We need the dark surround for the sensors in the robot's bumper. Distances are ahead of the robot's upright axis; heights are from the floor.

It lies flush in a bumper recess 133.4 × 43.4 mm with 8 mm corners, 1.4 mm deep, centred at height 53.4. The skin there has a radius of 174.7 mm. Behind the recess is an opening 123 × 42.4 mm.

Three sensors stand still behind it. The camera window is 56 × 31 mm with 6 mm corners, its face at 170. Two line lasers sit at 53.5 mm either side of centre, lens faces at 150, all at height 53.4. Each laser's light spreads 35° up and down and may be aimed up to 20° toward the centre line.

On a knock, bumper and surround move back 3 mm and must touch none of them. Furniture rubs it. 200,000 a year.

Two things shape this piece: the light must get out, and the surround moves 3 mm past sensors that don't.

It is moulded in PC-ABS, which takes knocks, as a 133 × 43 mm skin 1.35 mm thick that follows the bumper's curve. That leaves 0.05 mm in the recess for adhesive.

Round the camera, a funnel starts 0.6 mm outside the window on every side and flares to about 61.6 × 39.3 mm where it meets the curved skin. On a knock it slides back over the window without touching.

Each laser gets a deep pocket with 1.25 mm walls, opening toward the centre line. Its back stands 153.75 mm out, so 0.75 mm remains to the lens after the full 3 mm. A slot 4.6 × 22 mm lets the light through, and its edge clears about 25° inward.

All hollows widen forward, so two mould halves that part along the curve form everything without slides.

The part in CadQuery (millimetres):

```python
"""Bezel."""

import cadquery as cq

RADIUS = 175
BEZEL_SIZE, BEZEL_Z = (133, 43), 53.4
WINDOW_SIZE = (56, 31)
LASER_X = 53.5


def panel(width, height, r, x=0, z=0):
    """A rounded rectangle at the bezel's height, z in front of its workplane."""
    return cq.Sketch().rect(width, height).vertices().fillet(r).moved(cq.Location((x, BEZEL_Z, z)))


def skin(inward=0.0):
    """The body's drafted side, as a solid."""
    return (
        cq.Workplane("XZ")
        .polyline([(0, 0), (RADIUS + 0.2 - inward, 0), (RADIUS - 0.7 - inward, 90), (0, 90)])
        .close()
        .revolve(360, (0, 0, 0), (0, 1, 0))
    )


scoop = ((176, 31.6, 59.6, 19.9, 6), (171, 34, 59.2, 19.4, 5.5), (165, 38.2, 58.6, 18.6, 5), (159.5, 43.6, 57.9, 17.2, 4), (155, 49.6, 57.2, 15, 3))


def laser_pocket(side, wall):
    rows = [
        panel(
            x1 - x0 + 2 * wall,
            2 * (half + wall),
            r + wall,
            side * (x0 + x1) / 2,
            z - wall * (1 if z < 156 else 0.6 * (z < 175)),
        )
        for z, x0, x1, half, r in scoop
    ]
    return cq.Workplane("XZ").placeSketch(*rows).loft()


def funnel(wall, back):
    return (
        cq.Workplane("XZ")
        .placeSketch(
            panel(WINDOW_SIZE[0] + 1.2 + 2 * wall, WINDOW_SIZE[1] + 1.2 + 2 * wall, 6.6 + wall, z=back),
            panel(67 + 2 * wall, 40 + wall, 10 + wall, z=175.2),
        )
        .loft(ruled=True)
    )


laser_slots = (
    cq.Workplane("XZ")
    .workplane(offset=153)
    .placeSketch(*[panel(4.6, 22, 2, side * LASER_X) for side in (-1, 1)])
    .extrude(3)
)

result = (
    cq.Workplane("XZ")
    .workplane(offset=150)
    .placeSketch(panel(*BEZEL_SIZE, 7.8))
    .extrude(30)
    .cut(skin(1.35))
    .union(laser_pocket(-1, 1.25))
    .union(laser_pocket(1, 1.25))
    .union(funnel(1.9, 169.4))
    .intersect(skin())
    .cut(laser_pocket(-1, 0))
    .cut(laser_pocket(1, 0))
    .cut(funnel(0, 169.3))
    .cut(laser_slots)
)
```
